- Closes one wound slot of a motor's stator towards the rotor and keeps apart two coils of different phases.
- Datum: the motor's axis and the middle of the 76.2 mm core. Slots lie between teeth 30° apart.
- Slot lining: 0.5 mm thick. Its two lips flank a 2.5 mm mouth; their inner faces lie 28.5 mm out, measured along each tooth, and they end 6.2 mm from the tooth's centre line. The lined floor is at 46.9 mm radius.
- Coils: already wound, starting 29.6 mm out along the tooth, with a gap of nearly 2 mm between them down the middle of the slot.
- It goes in lengthwise, after winding, and is then varnished.
- 460 V supply, up to 150 °C.
- Twelve a motor, 96,000 a year.

Two jobs in one slot suggest one tee-shaped profile: the head shuts the mouth and the web stands between the coils. It is drawn in PPSU, which keeps its shape at 150 °C, and cut to length.

The room between lips and coils is 1.1 mm, so the head is 1 mm thick and slides with 0.1 mm of play. It laps each lip by 1.6 mm, so no wire can see the steel at the mouth.

The web is also 1 mm. In a gap of nearly 2 mm that leaves just under 0.5 mm a side for uneven turns. It stops 0.1 mm short of the lined floor, which keeps the head from being pushed off its lips.

The corners along the strip are rounded to 0.3 mm so that they do not scrape enamel on its way in. A square cut end, leading with only 0.1 mm between head and turns, would scrape it too: after cutting, the edges of both ends are rounded to 0.25 mm, so that either may go in first. That is just under the 0.3 mm of the corners, so that the rounding can follow them round the end. At 86.2 mm it stands 5 mm out of the core at each end, where the two phases are still close together.

The part in CadQuery (millimetres):

```python
"""Slot wedge. A tee that slides in after winding: its head laps both lips of the liner and shuts the slot, its web parts the two phases."""

from math import cos, radians, sin
import cadquery as cq

STACK_L = 76.2
TEETH = 12
TOOTH_W = 7.5
TOOTH_ANGLE = 360 / TEETH
SLOT_IN = 28
SLOT_FLOOR = 47.4
LINER_T = 0.5
LINER_LIP = 2.45
WEDGE_T, WEDGE_LAP, WEDGE_OVERHANG, WEDGE_PLAY, WEDGE_R = 1, 1.6, 5, 0.1, 0.3  # its laps leave 3.2 of creepage from wire to core
WEDGE_END_R = 0.25  # on the cut ends, either of which may lead; less than WEDGE_R, so that it runs round the corners


def polar(radius, angle):
    return radius * cos(radians(angle)), radius * sin(radians(angle))


def turned(point, angle):
    (x, y), (c, s) = point, polar(1, angle)
    return x * c - y * s, x * s + y * c


def from_tooth(along, across):
    """A point of the slot about the x axis, measured from the centre line of the tooth above it."""
    return turned((along, -across), TOOTH_ANGLE / 2)


def both_sides(side):
    """Corners that end on the x axis, followed by their mirror images."""
    return side + [(x, -y) for x, y in side[-2::-1]]


c, s = polar(1, TOOTH_ANGLE / 2)
under, over, tip = SLOT_IN + LINER_T, SLOT_IN + LINER_T + WEDGE_T, TOOTH_W / 2 + LINER_LIP - WEDGE_LAP
side = [(SLOT_FLOOR - LINER_T - WEDGE_PLAY, WEDGE_T / 2), ((over - s * WEDGE_T / 2) / c, WEDGE_T / 2),
        from_tooth(over, tip), from_tooth(under, tip), (under / c, 0)]
corners = both_sides(side)
outline = cq.Sketch().polygon(corners + corners[:1]).vertices().fillet(WEDGE_R)

length = STACK_L + 2 * WEDGE_OVERHANG
result = (
    cq.Workplane("XY", origin=(0, 0, -length / 2))
    .placeSketch(outline)
    .extrude(length)
    .faces("<Z or >Z")
    .edges()
    .fillet(WEDGE_END_R)
)
```
